Bench for a laser's optics, inside a cabinet. Datum: column axis, x/y in mm.

- M6 supports: −751/140, 73/0, 73/280.
- Mounts with two M4 at u/±18 in their own frame, placed at x/y/turn. u −7: −533.5/3.5/135°, −443.5/3.5/135°, −293.5/3.5/135°, −530/55/−90°, −440/55/−90°, −290/55/−90°, −200/0/180°. u −15: −680/265/−45°, −680/0/45°, −100/0/180°. u −22: −600/0/180°.
- M4: −16.5/±9, 39.5/±9, −381/70, −349/70, −712/70, −650/195, −560/−34, −608/80, −50/−34, −50/80, 32/−32, 32/80.
- M3: −367.5±10/9.5, −367.5±10/23.5.
- M5: −120±152/265±43, −565±32/175±13; from below −465±105/265±50.
- Cables: 18 mm at −365/150 and −400/70; leads of arm, screen, laser head, key switch and stop button, and the arm's 16 mm suction hose, within x −92 to 50, y 103 to 147.
- Carries 12 kg; sheds 10 W.
- Slides in endwise between posts at y −78 and 358; x −800 to 120.
- 60 yearly.

The optics must keep their places relative to each other, so one flat plate holds them all. Precision-milled aluminium plate comes flat enough to use as bought and spreads the dump's heat. The outline and large openings are laser-cut; threads and small holes follow in a jig.

It measures 862 x 395, which passes between the posts with 18 mm or more on each side. Three supports cannot twist it, whatever the frame does.

It is 15 mm thick. With 12 kg of optics and its own 13.5 kg over 824 mm, it sags about 0.24 mm as a simple beam. That sag is steady, so it goes out when the mirrors are set. The thickness also gives every M3 to M5 screw full thread without inserts.

The box is held from below through clearance holes, so its inside stays unbroken. The leads of arm, screen, laser head, key switch and stop button and the arm's suction hose share one 142 x 44 window with 10 mm corner radii.

The part in build123d (millimetres):

```python
"""Optical plate."""

import math
from build123d import *

UP = (0, 0, 1)
CUT = Mode.SUBTRACT
CLEAR = {3: 3.4, 4: 4.5, 5: 5.5, 6: 6.6, 8: 9, 10: 11}  # ISO 273


def polar(r, angle, x=0, y=0):
    return (x + r * math.cos(math.radians(angle)), y + r * math.sin(math.radians(angle)))


def corners(length, width, x=0, y=0):
    return [(x + i * length / 2, y + j * width / 2) for i in (-1, 1) for j in (-1, 1)]


def level(spots, z):
    return [(x, y, z) for x, y in spots]


def moved(spots, x, y, angle=0):
    """Spots of a piece that stands at x, y and is turned by angle."""
    c, s = polar(1, angle)
    return [(x + u * c - v * s, y + u * s + v * c) for u, v in spots]


CAB_X, CAB_Y = -339, 140  # the cabinet's middle
FRAME_LENGTH = 824
BENCH_RAIL_Z = 640
GROMMET_D = 18
UNIT_LUG = 14
MOUNT_H, BENCH_T, BEAM = 10, 15, 25  # the beam runs 25 above each optical plate
BENCH_Z = BENCH_RAIL_Z + MOUNT_H
BENCH_TOP = BENCH_Z + BENCH_T
BENCH = (-770, 92, -60, 335)
BENCH_FEET = [(CAB_X - FRAME_LENGTH / 2, CAB_Y), (CAB_X + FRAME_LENGTH / 2, 0), (CAB_X + FRAME_LENGTH / 2, 2 * CAB_Y)]
OVEN_WAY, HOOD_WAY, BENCH_WINDOW = (-365, 150), (-400, 70), (-92, 50, 103, 147)  # cable ways
SOURCE_LINE, FOLD_X = 265, -680
SOURCE = (-120, SOURCE_LINE, BENCH_TOP, 290, 110, 75)
BOX_X = -465
BOX_FEET = corners(210, 100)
SEPARATOR_X = -100
DUMP = (BOX_X + SEPARATOR_X, SOURCE_LINE - 90, BENCH_TOP, 50, 50, 45)
OPTIC_T = 6
PLATE_T = 1
HOLDER_HOLES = [(-7, -18), (-7, 18)]
STEERING, MIRROR_HOLES = [(FOLD_X, SOURCE_LINE, -45), (FOLD_X, 0, 45)], [(-15, -18), (-15, 18)]  # two set mirrors walk the beam onto the column's axis
TAP_Y = 55  # dump and detectors stand beside the beam
ATTENUATOR, ATTENUATOR_HOLES, COLLIMATOR = (-600, 0, 180), [(-22, -18), (-22, 18)], (-100, 0, 180)
BENCH_OPTICS = [
    ("Polariser", -530, 0, 135), ("Beam dump", -530, TAP_Y, -90),
    ("Beam sampler", -440, 0, 135), ("Energy detector", -440, TAP_Y, -90),
    ("Beam sampler", -290, 0, 135), ("Energy detector", -290, TAP_Y, -90),
    ("Concave lens", -200, 0, 180),
]
SUNK = dict.fromkeys(("Polariser", "Beam sampler"), OPTIC_T - PLATE_T)  # how far a face lies within its holder
BENCH_HOLDERS = [(name, *polar(SUNK.get(name, 0), turn, x, y), turn) for name, x, y, turn in BENCH_OPTICS]
SHUTTER_X = -365
SHUTTER_STROKE = 10
SHUTTER_HOLES = [(-16, 70), (16, 70)]
BLADE_X = -2.5
TAIL_FROM = 8
TAIL_TO = 15
TAIL_LAP = 1.5
BARRIER_HOLES = [(-10, 0), (10, 0)]
BARRIERS = [(BLADE_X, TAIL_FROM + TAIL_LAP), (BLADE_X, TAIL_TO + SHUTTER_STROKE - TAIL_LAP)]
FOLD = dict(high=BEAM, back=19, front=18, width=28, riser=14, port=14, corner=4.5, holes=[(x, y) for x in (-25, 31) for y in (-9, 9)])
FOLD_SHIFT = OPTIC_T * math.sqrt(2)  # the lower fold mirror works on its outer face
MIRROR_HOOD_POSTS = [(-712, 70), (-650, 195)]
BEAM_HOOD_POSTS = [(-560, -34), (-608, 80), (-50, -34), (-50, 80)]
RISER_HOOD_POSTS = [(32, -32), (32, 80)]


def outline(points, inset=0):
    """A face through corners (x, y) or (x, y, radius), counter-clockwise; with radii all round it can be drawn in by inset."""
    turns = []
    for k, p in enumerate(points):
        a, b, c = (Vector(*q[:2]) for q in (points[k - 1], p, points[(k + 1) % len(points)]))
        if len(p) == 2:
            turns.append((b, b, b))
            continue
        u, v = (b - a).normalized(), (c - b).normalized()
        side = math.copysign(1, u.cross(v).Z)
        m, n = Vector(-u.Y, u.X) * side, Vector(-v.Y, v.X) * side
        centre, r = b + (m + n) * (p[2] / (1 + m.dot(n))), p[2] - side * inset
        turns.append((centre - m * r, centre - (m + n).normalized() * r, centre - n * r))
    edges = []
    for before, turn in zip(turns[-1:] + turns, turns):
        if (turn[0] - before[2]).length > 1e-5:
            edges.append(Edge.make_line(before[2], turn[0]))
        if (turn[0] - turn[2]).length > 1e-5:
            edges.append(Edge.make_three_point_arc(*turn))
    return Face(Wire(edges))


def rectangle(x0, x1, y0, y1, r=0):
    return outline([(x, y, r) if r else (x, y) for x, y in ((x0, y0), (x1, y0), (x1, y1), (x0, y1))])


def slab(face, low, high, mode=Mode.ADD, plane=Plane.XY, taper=0):
    extrude(plane.offset(low) * face, high - low, dir=plane.z_dir, taper=taper, mode=mode)


def block(x0, x1, y0, y1, z0, z1, mode=Mode.ADD, r=0):
    slab(rectangle(x0, x1, y0, y1, r), z0, z1, mode)


def rods(d, spots, way, length, mode=Mode.ADD):
    add([Solid.make_cylinder(d / 2, length, Plane(p, z_dir=way)) for p in spots], mode=mode)


def holes(d, spots, way, depth):
    rods(d, spots, way, depth, CUT)


def through(d, spots, t):
    holes(d, level(spots, 0), UP, t)


def unit_holes(x, y, z, length, width, height):
    return corners(length + UNIT_LUG, width - 24, x, y)


with BuildPart() as part:
    block(*BENCH, 0, BENCH_T, r=10)
    through(CLEAR[6], BENCH_FEET, BENCH_T)
    through(GROMMET_D, [OVEN_WAY, HOOD_WAY], BENCH_T)
    block(*BENCH_WINDOW, 0, BENCH_T, CUT, 10)
    through(CLEAR[5], moved(BOX_FEET, BOX_X, SOURCE_LINE), BENCH_T)
    through(4, [p for place in (*STEERING, COLLIMATOR) for p in moved(MIRROR_HOLES, *place)] + moved(ATTENUATOR_HOLES, *ATTENUATOR), BENCH_T)
    through(4, MIRROR_HOOD_POSTS + BEAM_HOOD_POSTS + RISER_HOOD_POSTS, BENCH_T)
    through(5, unit_holes(*SOURCE) + unit_holes(*DUMP), BENCH_T)
    through(4, [p for _, *place in BENCH_HOLDERS for p in moved(HOLDER_HOLES, *place)] + moved(FOLD["holes"], FOLD_SHIFT, 0) + moved(SHUTTER_HOLES, SHUTTER_X, 0), BENCH_T)
    through(3, [p for x, y in BARRIERS for p in moved(BARRIER_HOLES, SHUTTER_X + x, y)], BENCH_T)

result = part.part
```
